- Lies on a steel lifting deck, 1,300 x 300 mm with R2 corners, and keeps a painted car pallet from sliding. Datum: the deck's centre.
- Load: 21 kN on a plate 240 mm wide along the deck. Braking asks for a friction of 0.17.
- Countersunk heads in the deck: 22.4 mm wide, four on a 75 mm circle at x = ±400; 26.9 mm wide at (±580, ±95).
- Plugs with flanges 2 mm high: 26 mm wide at (±45, ±87) from x = ±400; 20 mm wide at (±28, ±28) from (±580, ±95).
- Two 12 mm sensors at (±150, -95) stand 4 mm above the deck and must not be touched.
- Screws and plugs stay reachable.
- 80 a year.

Natural rubber grips painted steel well above the 0.17 that braking asks for. The load spreads over 1,300 x 240 mm, about 0.07 MPa, so it hardly squeezes the sheet.

The tallest thing below is the sensor, at 4 mm. A 6 mm sheet keeps the pallet 2 mm above it and clears the plug flanges as well.

The pad covers the whole deck, for grip and an even bearing. Every screw and plug gets its own opening, so that the glued pad never has to come off for service: 24 mm over the smaller heads and the sensors, 30 mm over the larger heads, and 28 and 22 mm around the plugs, 1 mm clear of their flanges.

It is cut from flat sheet straight from the drawing. That suits 80 a year with 38 openings each, and needs no die.

CAD program (OpenSCAD, mm):

```openscad
// Deck pad.

$fn = 96;
eps = 0.01;

SIGNAL_X = 150;
DECK = [1300, 300, 12];
DECK_R = 2;
DECK_PAD_T = 6;
JACK_ACCESS = 22;
GUIDE_ACCESS = 16;
ACCESS_PLUG = [4, 2, 9];
JACK_X = 400;
JACK_FEET = [for (x = [-45, 45], y = [-87, 87]) [x, y]];
JACK_HEAD_PCD = 75;
JACK_HEAD_SCREWS = [for (a = [0, 90, 180, 270]) JACK_HEAD_PCD / 2 * [cos(a), sin(a)]];
GUIDE_X = 580;
GUIDE_Y = 95;
GUIDE_FEET = [for (x = [-28, 28], y = [-28, 28]) [x, y]];
SENSOR_Y = -95;

module holes(top, points, d, depth) {
    for (p = points)
        translate([p[0], p[1], top - depth - eps])
            cylinder(d = d, h = depth + 2 * eps);
}

module plate_outline(length, width, r) {
    offset(r = r)
        square([length - 2 * r, width - 2 * r], center = true);
}

DECK_JACK_SCREWS = [for (s = [-1, 1], p = JACK_HEAD_SCREWS) [s * JACK_X + p[0], p[1]]];
GUIDES = [for (s = [-1, 1], e = [-1, 1]) [s * GUIDE_X, e * GUIDE_Y]];
DECK_SENSORS = [for (s = [-1, 1]) [s * SIGNAL_X, SENSOR_Y]];
JACK_FOOT_SCREWS = [for (s = [-1, 1], p = JACK_FEET) [s * JACK_X + p[0], p[1]]];
GUIDE_FOOT_SCREWS = [for (g = GUIDES, p = GUIDE_FEET) g + p];

// The feet of jacks and guides are screwed tight last, through the deck; plugs then
// close the deck's holes, and their flanges lie in these wider openings.
module access_holes(top, depth, wider = 0) {
    holes(top, JACK_FOOT_SCREWS, JACK_ACCESS + wider, depth);
    holes(top, GUIDE_FOOT_SCREWS, GUIDE_ACCESS + wider, depth);
}

module pad() {
    difference() {
        linear_extrude(DECK_PAD_T)
            plate_outline(DECK[0], DECK[1], DECK_R);
        holes(DECK_PAD_T, concat(DECK_JACK_SCREWS, DECK_SENSORS), 24, DECK_PAD_T);
        holes(DECK_PAD_T, GUIDES, 30, DECK_PAD_T);
        access_holes(DECK_PAD_T, DECK_PAD_T, ACCESS_PLUG[0] + 2);
    }
}

pad();
```
